We need 200,000 balls a year for a half-inch, full-bore shut-off valve on gas and water. The ball floats between two soft plastic seats and turns 90 degrees.

Take the ball's centre as datum, with x along the pipe and z up the stem. The seats are shaped for a 25 mm sphere. Each touches it in a ring between 7.5 and 8.8 mm from the pipe's axis. The way through is 15 mm. The stem ends in a flat tang, 3.95 mm thick and 12.8 mm long, which reaches down to z 9.7 and lies across the pipe when the valve is open. It turns the ball with up to 7 N m.

When shut, 40 bar pushes the ball with 960 N, and it must be free to move along the pipe on to the downstream seat. Nothing on its surface may cut the seats or open a path past them. Temperature is -20 to +60 °C.

Seats wear on whatever the ball's surface offers, so the sphere is turned in one chucking from free-cutting brass C360, barrel polished and chrome plated. It is held to ±0.01 mm, because its size sets the squeeze on the seats.

The ends are cut off to a length of 19.4 mm and the port edges rounded to 0.8 mm, as they sweep over the seats at every turn.

A 4 mm slot across the bore takes the tang. When shut, it lies along the pipe and lets the ball float. Its floor is 8.5 mm above the centre, which leaves 1 mm of wall over the bore. The floor curves up at 31.5 mm radius, as a disc cutter leaves it, and comes out about 9.6 mm from the pipe's axis. A flat floor would come out at 8.5 mm, inside the seat's ring, where its edges would rub the seat and narrow the seal to 1 mm.

The model, in CadQuery:

```python
"""Ball."""

import math

import cadquery as cq

BORE = 15
BALL_D, BALL_L, PORT_R = 25, 19.4, 0.8
SLOT_W, SLOT_Z, SLOT_R = 4, 8.5, 31.5

end_r = math.sqrt((BALL_D / 2) ** 2 - (BALL_L / 2) ** 2)

ball = (
    cq.Workplane("XY")
    .moveTo(-BALL_L / 2, BORE / 2)
    .lineTo(-BALL_L / 2, end_r)
    .threePointArc((0, BALL_D / 2), (BALL_L / 2, end_r))
    .lineTo(BALL_L / 2, BORE / 2)
    .close()
    .revolve(360, (0, 0, 0), (1, 0, 0))
    .faces("<X or >X")
    .edges(cq.selectors.RadiusNthSelector(1))
    .fillet(PORT_R)
)

# The drive slot runs across the bore, so that the shut ball floats along the pipe
slot = (
    cq.Workplane("YZ")
    .center(0, SLOT_Z + SLOT_R)
    .circle(SLOT_R)
    .extrude(SLOT_W / 2, both=True)
)

result = ball.cut(slot)
```
